- Keeps air in and dirt out where a piston rod leaves its cylinder.
- Datum: the nose's end face, z = 0, inward positive.
- Housing: 32 mm bore, with a 34.4 mm groove from z = 2 to 5.15. A bush closes it at z = 10.3.
- Rod: 19.95 mm, polished steel, sliding at up to 1 m/s. Its spanner flats come to 2.5 mm outside the face.
- Pressure from inside, up to 12 bar; dust outside.
- -10 to +70 °C, unlubricated air, greased once.
- It goes in from outside and must hold itself there.
- Quantity: 20,000 a year.

Sealing, wiping and holding can share one TPU moulding, which saves a retaining ring in a short nose. A barb on the outside snaps into the 34.4 mm groove and takes the thrust of the air.

The body is 10 mm high, leaving 0.3 mm to the bush. Two lips face inward, so pressure spreads them: one set 0.4 mm into the rod, the other 0.5 mm into the housing. Behind the running lip the bore opens to 20.95 mm, so only lips touch the rod.

The wiper lip faces outward and stands 0.5 mm proud of the face, where scraped dirt falls clear. It stays 2 mm from the flats' end, whose edges would cut it. A groove behind it lets it flex.

The part in OpenSCAD (millimetres):

```openscad
// Rod seal. Its face lies on z = 0, flush with the nose; the wiper lip stands out below, the pressure lips point up.

$fn = 96;

ROD_SEAL_D = 32;
ROD_SEAL_H = 10;
BARB_GROOVE_D = ROD_SEAL_D + 2.4;
BARB_GROOVE_W = 3.15;
BARB_AT = 2;
BARB_CREST = 1.3;
ROD_D = 19.95;
LIP_SET = 0.4;  // by which a running lip is drawn into the rod
SEAT_SET = 0.5;  // the same for a lip that stands still
LIP_T = 0.9;  // at its tip
LIP_BEVEL = 0.3;
CUP_ROOT_W = 1.2;  // between the lips
CUP_ROOT_R = 0.3;
ROD_SEAL_WEB = 6;  // from the face to the root of the pressure lips
HEEL_GAP = 0.5;  // between a seal's heel and the face that runs past it
WIPER_OUT = 0.5;
WIPER_GROOVE_D = 24;  // at the seal's face
WIPER_GROOVE_DEPTH = 1.5;

function unit(v) = v / norm(v);

// The arc that rounds the corner p of an outline running from a over p to b.
function rounded(a, p, b, radius, steps = 16) =
    let (
        u = unit(a - p),
        v = unit(b - p),
        half = acos(u * v) / 2,
        centre = p + unit(u + v) * radius / sin(half),
        start = p + u * radius / tan(half) - centre,
        from = atan2(start[1], start[0]),
        sweep = -sign(cross(u, v)) * (180 - 2 * half)
    )
    [for (i = [0 : steps])
        let (angle = from + sweep * i / steps)
        centre + radius * [cos(angle), sin(angle)]];

rod = ROD_D / 2;
seat = ROD_SEAL_D / 2;
barb = BARB_GROOVE_D / 2;
groove = WIPER_GROOVE_D / 2;
heel = rod + HEEL_GAP;
top = ROD_SEAL_H;
middle = (heel + seat) / 2;
root = [[middle + CUP_ROOT_W / 2, ROD_SEAL_WEB], [middle - CUP_ROOT_W / 2, ROD_SEAL_WEB]];
standing_tip = [seat - LIP_T, top];
pressure_tip = [rod + LIP_T, top - LIP_BEVEL];

// A closed outline of [radius, z], revolved about Z.
rotate_extrude()
    polygon(concat(
        // barb
        [[seat, 0], [seat, BARB_AT], [barb, BARB_AT], [barb, BARB_AT + BARB_CREST], [seat, BARB_AT + BARB_GROOVE_W]],
        // standing lip
        [[seat, ROD_SEAL_WEB], [seat + SEAT_SET, top - LIP_T], [seat, top], standing_tip],
        rounded(standing_tip, root[0], root[1], CUP_ROOT_R),
        rounded(root[0], root[1], pressure_tip, CUP_ROOT_R),
        // pressure lip
        [pressure_tip, [rod, top - LIP_BEVEL], [rod - LIP_SET, top - LIP_T], [heel, ROD_SEAL_WEB]],
        // wiper lip
        [[heel, WIPER_GROOVE_DEPTH], [rod - LIP_SET, -WIPER_OUT], [rod - LIP_SET + LIP_T, -WIPER_OUT]],
        [[heel + LIP_T, WIPER_GROOVE_DEPTH], [groove, WIPER_GROOVE_DEPTH], [groove, 0]]
    ));
```
